- Seals a 20 mm PVC-jacketed cable where it leaves a metal plug, and cushions it under a clamp.
- Datum: the flat metal face that the gland rests on; distances run outward along the cable.
- Around the gland's inner end is a round chamber of 29.5 mm bore. A steel ring closes it, stopping metal to metal at 4.0 mm.
- The ring has a 23.5 mm hole; beyond it a housing floor with a 24 mm hole ends at 8.5 mm.
- Two metal saddles close round the gland from 9.5 to 17.5 mm. Tightened, their seats come to 10.6 mm from the cable's axis.
- The clamp must hold 100 N along the cable, and the cable may be bent sideways just outside it.
- Room air, 0 to 60 C, wiped with alcohol. 2,000 a year.

Sealing and cushioning happen at two places along the same cable, so one rubber piece does both: a flange in the chamber and a sleeve under the saddles. It is compression moulded in polychloroprene, parted at the flange's flat inner face.

The flange is 4.7 mm thick for a 4.0 mm chamber, a squeeze of 15%. Its 28 mm diameter leaves 0.75 mm all round for the rubber to spread, because rubber changes shape but hardly changes volume. The bore is 20 mm, the size of the jacket.

The sleeve is 23 mm in diameter, which passes the ring's hole. Its 1.5 mm wall is pressed in by 11.5 - 10.6 = 0.9 mm under the saddles, and the jacket yields with it. The sleeve runs on to 25.5 mm, 8 mm past the saddles, so a bent cable rests on rubber and not on a metal edge.

The model, in CadQuery:

```python
"""Gland. A flange that the steel ring squeezes, and a sleeve under the saddles.

z runs outward along the cable; the brief's datum, the face that the gland rests on, is at z = 39.5.
"""

import cadquery as cq

MAIN_D = 20
TAIL_END = 38
SLEEVE_T = 1.5
GLAND_D, GLAND_T, GLAND_SLEEVE, GLAND_END = 28, 4.7, 23, 65

result = (
    cq.Workplane("XY", origin=(0, 0, TAIL_END + SLEEVE_T))
    .circle(GLAND_D / 2)
    .extrude(GLAND_T)
    .faces(">Z")
    .workplane()
    .circle(GLAND_SLEEVE / 2)
    .extrude(GLAND_END - TAIL_END - SLEEVE_T - GLAND_T)
    .faces(">Z")
    .workplane()
    .hole(MAIN_D)
)
```
